Please design the housing for the fixed bearing of a ball screw. Distances run along the screw from the inner face of an end cap, which carries the housing.

The cap has a 26 mm bore and four M3 screws at (±15.5, ±8) about the axis. Two angular contact bearings, 8 x 22 x 7, lie side by side from 44.3 to 30.3. A cover clamps them from the far side, with screws on the same pattern, and has to press on the bearings before it meets the housing. A 12 mm spacer and a lock nut, 15.2 mm over its collar, follow from 30.3 to 17.1. A 20 mm coupling begins at 14.5; its clamp screw lies 9.5 from the cap, 6.7 mm to one side, and is turned from above.

Everything sits in a channel 46 round with flats 33 apart, and must shift 0.2 mm any way. The screw pushes toward the cap with up to 2.2 kN in a crash.

The bearing seat and the pilot have to be concentric, so this is a turned part, in 6061-T6. Flats, key hole and end threads follow on the mill.

It is 42 mm round with flats 32 apart, which leaves 0.5 mm above and below in the channel: enough for the 0.2 mm shift. A 25.96 mm spigot, 3 long, centres it in the cap.

The body is 44 long. The bearing pair therefore stands out by 0.3 mm, and the cover always clamps it. The 22 mm seat ends at a shoulder 3 thick with an 18.5 mm hole, which passes spacer and nut but holds the outer rings. It carries the cover's clamping force, some 2 kN from each M3 screw at 1.2 N m, and in a crash the screw's push as well: (8,000 + 2,200) / (π x 22 x 3) = 49 MPa in shear, where 6061-T6 yields at some 140 MPa.

Beyond the shoulder the bore is 22.5 mm, clear of the coupling. A 6 mm hole in the upper flat leads the key to the coupling's screw. Four M3 threads, 9 deep, lie in each end.

The model, in CadQuery:

```python
"""Bearing housing. The cap's inner face lies on z = 0, the body runs from it toward -z, and y points up."""

import cadquery as cq

PITCH = {2.5: 0.45, 3: 0.5, 4: 0.7, 5: 0.8}
CORE = {2.5: 2.05, 3: 2.5, 4: 3.3, 5: 4.2}  # tap drills
RUN_OUT = 2  # pitches of core hole below a blind thread
LEAD_IN = 0.5
SPIGOT_PLAY = 0.04  # off the diameter of a pilot
CAP_BORE = 26  # centres the housing
CAP_ACCESS_X = 10.5
BEARING_708 = (8, 22, 7)  # bore, outside, width
HOUSING_L, HOUSING_D, HOUSING_FLATS = 44, 42, 32
HOUSING_ROOM_D, HOUSING_SHOULDER_D, HOUSING_SHOULDER_T = 22.5, 18.5, 3
HOUSING_THREAD = 9
HOUSING_ACCESS_D = 6
HOUSING_ACCESS_DEPTH = 11
PILOT_L = 3
COVER_NIP = 0.3
FIXED_Z = -HOUSING_L - COVER_NIP
HOUSING_SEAT = FIXED_Z + 2 * BEARING_708[2]  # the shoulder behind the pair
COUPLING_L = 30
HUB_L = 10
HUB_SCREW_Y = -6.7
COUPLING_X = CAP_ACCESS_X + HUB_L / 2 - COUPLING_L  # from the cap's inner face
HOUSING_ACCESS = (HUB_SCREW_Y, COUPLING_X + HUB_L / 2)


def fours(a, b):
    """The four places at plus and minus a, plus and minus b."""
    return [(-a, -b), (a, -b), (a, b), (-a, b)]


HOUSING_SCREWS = fours(15.5, 8)


def tapped_holes(body, plane, points, size, depth):
    """Blind threads with their core holes, drilled against the plane's normal."""
    return (
        body.copyWorkplane(cq.Workplane(plane))
        .pushPoints(points)
        .hole(size, depth)
        .pushPoints(points)
        .hole(CORE[size], depth + RUN_OUT * PITCH[size])
    )


outside_r = HOUSING_D / 2
pilot_r = (CAP_BORE - SPIGOT_PLAY) / 2
room_r = HOUSING_ROOM_D / 2
shoulder_r = HOUSING_SHOULDER_D / 2
bearing_r = BEARING_708[1] / 2

HOUSING_OUTSIDE = [
    (outside_r - LEAD_IN, -HOUSING_L),
    (outside_r, -HOUSING_L + LEAD_IN),
    (outside_r, -LEAD_IN),
    (outside_r - LEAD_IN, 0),
    (pilot_r, 0),
    (pilot_r, PILOT_L - LEAD_IN),
    (pilot_r - LEAD_IN, PILOT_L),
]
HOUSING_INSIDE = [
    (room_r, PILOT_L),
    (room_r, HOUSING_SEAT + HOUSING_SHOULDER_T),
    (shoulder_r, HOUSING_SEAT + HOUSING_SHOULDER_T),
    (shoulder_r, HOUSING_SEAT),
    (bearing_r, HOUSING_SEAT),
    (bearing_r, -HOUSING_L + LEAD_IN),
    (bearing_r + LEAD_IN, -HOUSING_L),
]

housing = (
    cq.Workplane("XZ")
    .polyline(HOUSING_OUTSIDE + HOUSING_INSIDE)
    .close()
    .revolve(360, (0, 0, 0), (0, 1, 0))
    .intersect(cq.Workplane("XY").box(2 * HOUSING_D, HOUSING_FLATS, 3 * HOUSING_L))
)

for way, z in ((1, 0), (-1, -HOUSING_L)):
    end = cq.Plane(origin=(0, 0, z), xDir=(1, 0, 0), normal=(0, 0, way))
    housing = tapped_holes(housing, end, HOUSING_SCREWS, 3, HOUSING_THREAD)

# key hole over the coupling's first screw
access_x, access_z = HOUSING_ACCESS
housing = housing.cut(
    cq.Workplane("ZX", origin=(access_x, HOUSING_FLATS / 2, access_z))
    .circle(HOUSING_ACCESS_D / 2)
    .extrude(-HOUSING_ACCESS_DEPTH)
)

result = housing
```
